- Houses a motor's supply connections, on top of its frame. The supply's earth arrives here and must reach the frame through the box.
- Datum: centre of the underside; heights run up from it.
- Frame: bare metal pad 90 mm square, four M5 threads at 70 x 70. A 2 mm gasket between is to be squeezed to 1.6.
- Six leads rise in two rows, 22 either side of the shaft's line, centred 16 towards the flange. Sensor wires rise between the rows.
- Terminal board: 58 x 38, centred 9 towards the fan, two M4 screws 20 apart. Its studs end 31 above its seat.
- Also an M4 earth screw and a small sensor terminal with an M2.5 screw.
- Lid: gasketed, four M4 screws at 106 x 106.
- Two M25 x 1.5 cable entries on one side, 44 apart.
- Room: 67 towards the fan, where an eye bolt stands, and 79 high.
- IP55, wet sheds. 20,000 a year.

Since the box is part of the earth path, it is metal. Die casting in A380 gives walls of about 3 mm with bosses, ribs and rim in one shot, which pays at 20,000 a year.

Four collars, 1.6 mm high, stand under the floor round the frame screws. They stop the gasket's squeeze and touch the bare pad, which earths the box. Above them, spot faces give the screws bare seats.

The board sits at 14 mm, so its studs end at 45, inside the 55 mm rim. The threads in the bosses are 9 mm deep and stop above the floor.

At each corner the wall steps in, which puts the lid screws outside it. Their holes can be tapped right through the rim without letting water in.

The entry wall is thickened to about 5.6 mm. That gives an M25 x 1.5 thread more than three turns, where a 3 mm wall would give two.

The part in build123d (millimetres):

```python
"""Terminal box."""

from build123d import *

GASKET_GAP = 1.6
COLLAR_R = 4  # collars round the frame screws stop the squeeze; they are faced, and earth the box on the bare pad
SPOT_D, SPOT = 11, 0.5  # bare seats for the frame screws; the earth screw's is the top of its boss, cast with stock and faced bare
LEAD_X = -16
LEAD_Y = 22
LEAD_PITCH = 7
SENSOR_HOLE_AT = (-16, 0)
NECK_W, NECK_H, BOX_W, BOX_H, BOX_WALL, FLUTE_W = 89, 7.5, 114, 55, 3, 93
RIM_W, RIM_T, LID_PITCH = 121, 6.5, 106
BOX_FLOOR = 4
BOX_PITCH = 70
ENTRY_PITCH = 44
ENTRY_Z = 30.5
ENTRY_D = 25
BOARD_X = 9
BOARD_W = 38
STUD_PITCH = 20
EARTH_AT = (-34, -23)
STRIP_AT = (-32, 0)
BOSS_H = 14
BOSS_THREAD = 9
BASE = (Align.CENTER, Align.CENTER, Align.MIN)
BOARD_SCREWS = [(side * STUD_PITCH / 2, 0) for side in (-1, 1)]
ENTRY_PLANE = Plane((0, -BOX_W / 2, ENTRY_Z), x_dir=(1, 0, 0), z_dir=(0, -1, 0))


def block(plane, length, width, radius, height, draft):
    """A drafted block with round corners that stands on a plane, or hangs from it."""
    with BuildPart() as body:
        with BuildSketch(plane):
            RectangleRounded(length, width, radius)
        extrude(amount=height, taper=draft)
    return body.part


def box_outline(inset):
    """The box wall in plan, with a flute at each corner under the lid screws."""
    with BuildSketch() as plan:
        Rectangle(BOX_W - 2 * inset, FLUTE_W - 2 * inset)
        Rectangle(FLUTE_W - 2 * inset, BOX_W - 2 * inset)
        corners = plan.vertices().sort_by_distance((0, 0, 0))
        fillet(corners[4:], 4.5 - inset)
        fillet(plan.vertices().sort_by_distance((0, 0, 0))[:4], 4.5 + inset)
    return plan.sketch


BOX_BOSSES = [*[((BOARD_X + x, y), 4) for x, y in BOARD_SCREWS], (EARTH_AT, 4), (STRIP_AT, 2.5)]  # place and thread


def box_casting(stock=0):
    with BuildPart() as box:
        add(block(Plane.XY.offset(BOX_H), RIM_W, RIM_W, 3, -RIM_T, 1.5))
        with BuildSketch(Plane.XY.offset(BOX_H)):
            add(box_outline(-1))
        extrude(amount=NECK_H - BOX_H, taper=1)
        add(block(Plane.XY.offset(NECK_H), NECK_W, NECK_W, 4, -NECK_H, 2))
        with BuildSketch(Plane.XY.offset(BOX_H)):
            add(box_outline(BOX_WALL - 1))
            with Locations((0, -BOX_W / 2)):  # the entry wall is thicker for its threads
                Rectangle(BOX_W, 10, mode=Mode.SUBTRACT)
        extrude(amount=NECK_H + BOX_WALL - BOX_H, taper=1.4, mode=Mode.SUBTRACT)
        add(block(Plane.XY.offset(NECK_H + BOX_WALL), NECK_W - 2 * BOX_WALL, NECK_W - 2 * BOX_WALL, 3, BOX_FLOOR - NECK_H - BOX_WALL, 4),
            mode=Mode.SUBTRACT)
        with BuildSketch(Plane.XY.offset(BOX_FLOOR)):  # windows for the leads, and one for the thermistor wires
            with Locations((LEAD_X, -LEAD_Y), (LEAD_X, LEAD_Y)):
                SlotCenterToCenter(2 * LEAD_PITCH, 12)
            with Locations(SENSOR_HOLE_AT):
                Circle(6)
        extrude(amount=-BOX_FLOOR, taper=5, mode=Mode.SUBTRACT)
        for at, _ in BOX_BOSSES:
            with Locations((*at, BOX_FLOOR)):
                Cone(4.5, 4, BOSS_H - BOX_FLOOR + stock * (at == EARTH_AT), align=BASE)
        with Locations((BOARD_X, 0, BOX_FLOOR)), Locations(*BOARD_SCREWS):  # ribs carry the board's whole width
            add(block(Plane.XY, 3, BOARD_W - 2, 1, BOSS_H - BOX_FLOOR, 2))
        with Locations((STRIP_AT[0] - 9.4, STRIP_AT[1], BOX_FLOOR)):  # a rib keeps the sensor terminal from turning
            add(block(Plane.XY, 3.5, 14, 1, BOSS_H, 1.5))
        with Locations((0, 0, -GASKET_GAP - stock)), GridLocations(BOX_PITCH, BOX_PITCH, 2, 2):
            Cone(COLLAR_R - 0.1, COLLAR_R, GASKET_GAP + stock, align=BASE)
    return box.part


with BuildPart() as box:
    add(box_casting())
    with GridLocations(BOX_PITCH, BOX_PITCH, 2, 2):
        Hole(2.75, BOX_FLOOR)
        with Locations((0, 0, BOX_FLOOR)):
            Hole(SPOT_D / 2, SPOT)
    with Locations((0, 0, BOX_H)), GridLocations(LID_PITCH, LID_PITCH, 2, 2):
        Hole(2, RIM_T)
    for at, thread in BOX_BOSSES:
        with Locations((*at, BOSS_H)):
            Hole(thread / 2, BOSS_THREAD)
    with Locations(ENTRY_PLANE), GridLocations(ENTRY_PITCH, 1, 2, 1):
        Hole(ENTRY_D / 2, 9)
        Cylinder(16, 1, align=BASE, mode=Mode.SUBTRACT)  # spot faces for the sealing rings

result = box.part
```
